We need the body of a lit push button, clamped in a cabinet panel. Sizes are in mm from the panel's front face and the button's axis.

- Panel: 1 to 13 thick, 24.5 hole, two 3.6 holes 37.7 apart. An M24 × 2 nut, 11 high, clamps from behind.
- Plunger: hub 18.96 across at its front, tapering 0.6° a side. Its dish must stop 4.2 in front. Two opposite legs, 4.6 wide, have hooks to radius 10.15, to be caught 27.7 behind.
- Lens: 51.9 across; fully pressed, its foot is 2.2 and its centre 12 in front.
- Spring: 13.6 outside, seated 21 behind.
- Twist-in holder: 11.6 socket, 14.4 collar. Two lugs, at 90° to the legs, hook over faces 24.8 behind; its land starts 27.4 behind and its flange 30.7.

A 200 N slap must reach the panel. Stay within 70 across. Indoors, 200,000 a year.

One ABS moulding does all of this. The mould parts at the bezel's flat underside, and two side slides form the thread.

The bore is narrowest, 18.7 mm, just under the spring seat and opens at 0.6° both ways, so two cores can meet there. The seat is split into four segments. Two gaps pass the plunger's legs; the other two let the front core reach the tops of the 2.2 mm thick holder tabs.

The slap lands on a collar 2.2 mm above the 2 mm floor, which bears on the panel. The 10 mm bezel leaves the pressed lens's centre 2 mm proud, so a palm can bottom the button. Two 3.3 mm pins stop it turning.

Notches 5 mm wide catch the hooks and flare at the barrel's end to lead them back in.

The bezel's foot is 3.8 mm thick. It cools slowly and may show sink.

CAD program (FreeCAD, mm):

```python
"""Housing."""

import FreeCAD as App
import Part
from FreeCAD import Vector
from math import radians, tan

DRAFT = 0.6
SLOPE = tan(radians(DRAFT))
LEAD_IN = 0.8
BEZEL_R, BEZEL_TOP_R, BEZEL_H, CUP_R = 30.4, 27.65, 10, 26.2
FLOOR, STOP_R, STOP_Z = 2, 11.3, 4.2  # collar that ends the stroke
PIN_D, PIN_L, PIN_SPAN = 3.3, 3.7, 37.7  # locating pins
END_Z, NECK_R, NECK_Z = -30.5, 12, -1.5
PITCH, CREST_R, ROOT_R, CREST_W = 2, 11.85, 10.75, 0.3  # M24 x 2, with the play taken off the barrel
THREAD_Z, THREAD_TURNS = -26.5, 13
BORE_R = 9.35
LEDGE_Z, LEDGE_T, LEDGE_R, SEAT_R, SEAT_H = -21, 1.5, 6, 7, 0.5  # spring seat
NOTCH_Z, NOTCH_W, NOTCH_FLARE = -27.7, 5, 0.5
TAB_Z, TAB_T, TAB_W, TAB_R = -24.8, 2.2, 3.2, 7.45  # bayonet tabs
LENS_R = 25.95
SEAM_ANGLE = 5  # keeps the seam of the barrel clear of the thread's start


def funnel(width, z, mouth_z, flare):
    """The outline of a slot that runs from z to mouth_z, and opens there by flare on each side."""
    side = [(width / 2, z), (width / 2, mouth_z + (flare if z > mouth_z else -flare)), (width / 2 + flare, mouth_z)]
    return side + [(-x, z) for x, z in side[::-1]]


def slot(outline, reach):
    """An outline (y, z) extruded along X, by reach each way."""
    wire = Part.makePolygon([Vector(-reach, y, z) for y, z in outline + outline[:1]])
    return Part.Face(wire).extrude(Vector(2 * reach, 0, 0))


def profile(section):
    """The closed wire of a section (r, z)."""
    return Part.makePolygon([Vector(r, 0, z) for r, z in section + section[:1]])


def turned(section):
    """A section (r, z) revolved about the Z axis."""
    return Part.Face(profile(section)).revolve(Vector(0, 0, 0), Vector(0, 0, 1), 360)


def rim(shape, r, z):
    """The circular edges of radius r at height z."""
    return [
        edge for edge in shape.Edges
        if isinstance(edge.Curve, Part.Circle)
        and abs(edge.Curve.Radius - r) < 1e-4
        and abs(edge.Curve.Center.z - z) < 1e-4
    ]


def helical(section, z):
    """A section (r, z) swept along one turn of the M24 x 2 helix that starts at +x, at height z."""
    helix = Part.makeHelix(PITCH, PITCH, ROOT_R)
    return Part.Wire(helix.Edges).makePipeShell([profile(section)], True, True).translated(Vector(0, 0, z))


def ridge(crest_r, foot_r, crest_w):
    """The section of a 60 degree thread."""
    foot = crest_w / 2 + abs(foot_r - crest_r) * tan(radians(30))
    return [(crest_r, -crest_w / 2), (foot_r, -foot), (foot_r, foot), (crest_r, crest_w / 2)]


one_turn = helical(ridge(CREST_R, ROOT_R - 0.1, CREST_W), THREAD_Z)
ledge_under, tab_under, in_wall = LEDGE_Z - LEDGE_T, TAB_Z - TAB_T, (BORE_R + ROOT_R) / 2
stop_bore_r = BORE_R + (STOP_Z - ledge_under) * SLOPE

housing = turned([
    (BORE_R, ledge_under), (BORE_R + (ledge_under - END_Z) * SLOPE, END_Z), (ROOT_R, END_Z), (ROOT_R, NECK_Z),
    (NECK_R - 0.05, NECK_Z), (NECK_R, 0), (BEZEL_R, 0), (BEZEL_R - 0.02, 0.7), (BEZEL_TOP_R, BEZEL_H),
    (CUP_R + 0.15, BEZEL_H), (CUP_R, FLOOR), (STOP_R + 0.2, FLOOR), (STOP_R, STOP_Z),
    (stop_bore_r, STOP_Z),
])
for r, z, radius in [
    (BEZEL_TOP_R, BEZEL_H, 0.8),
    (CUP_R, FLOOR, CUP_R - LENS_R),
    (STOP_R + 0.2, FLOOR, CUP_R - LENS_R),
    (stop_bore_r, STOP_Z, 0.6),
]:
    housing = housing.makeFillet(radius, rim(housing, r, z))
housing = housing.rotated(Vector(0, 0, 0), Vector(0, 0, 1), SEAM_ANGLE)

# Spring seat in four segments: the gaps pass the legs, and the cores of the tabs
tab_slot = Part.makeBox(TAB_W, BEZEL_R, -2 * END_Z, Vector(-TAB_W / 2, -BEZEL_R / 2, END_Z))
leg_slot = slot(funnel(NOTCH_W, ledge_under, LEDGE_Z + SEAT_H, LEAD_IN), ROOT_R)
seat = turned([
    (LEDGE_R + LEAD_IN, ledge_under), (in_wall, ledge_under), (in_wall, LEDGE_Z + SEAT_H),
    (SEAT_R + 0.2, LEDGE_Z + SEAT_H), (SEAT_R, LEDGE_Z), (LEDGE_R, LEDGE_Z), (LEDGE_R, ledge_under + LEAD_IN),
])
housing = housing.fuse(seat.cut(leg_slot).cut(tab_slot))

# Tabs for the holder's twist lock
tabs = turned([
    (TAB_R, tab_under), (in_wall, tab_under), (in_wall, ledge_under), (BORE_R, ledge_under),
    (BORE_R - 0.05, TAB_Z), (TAB_R, TAB_Z),
])
housing = housing.fuse(tabs.common(tab_slot))

# Notches for the plunger's hooks, flared to lead them back in
notches = slot(funnel(NOTCH_W, NOTCH_Z, END_Z, NOTCH_FLARE), CREST_R)
housing = housing.cut(notches)

pin = Part.makeCone(PIN_D / 2 - 0.1, PIN_D / 2, PIN_L, Vector(0, 0, -PIN_L))
pin = pin.makeFillet(0.6, rim(pin, PIN_D / 2 - 0.1, -PIN_L))
for x in (-PIN_SPAN / 2, PIN_SPAN / 2):
    housing = housing.fuse(pin.translated(Vector(x, 0, 0)))

thread = [one_turn.translated(Vector(0, 0, turn * PITCH)) for turn in range(THREAD_TURNS)]
result = housing.multiFuse(thread)
Part.show(result)
```
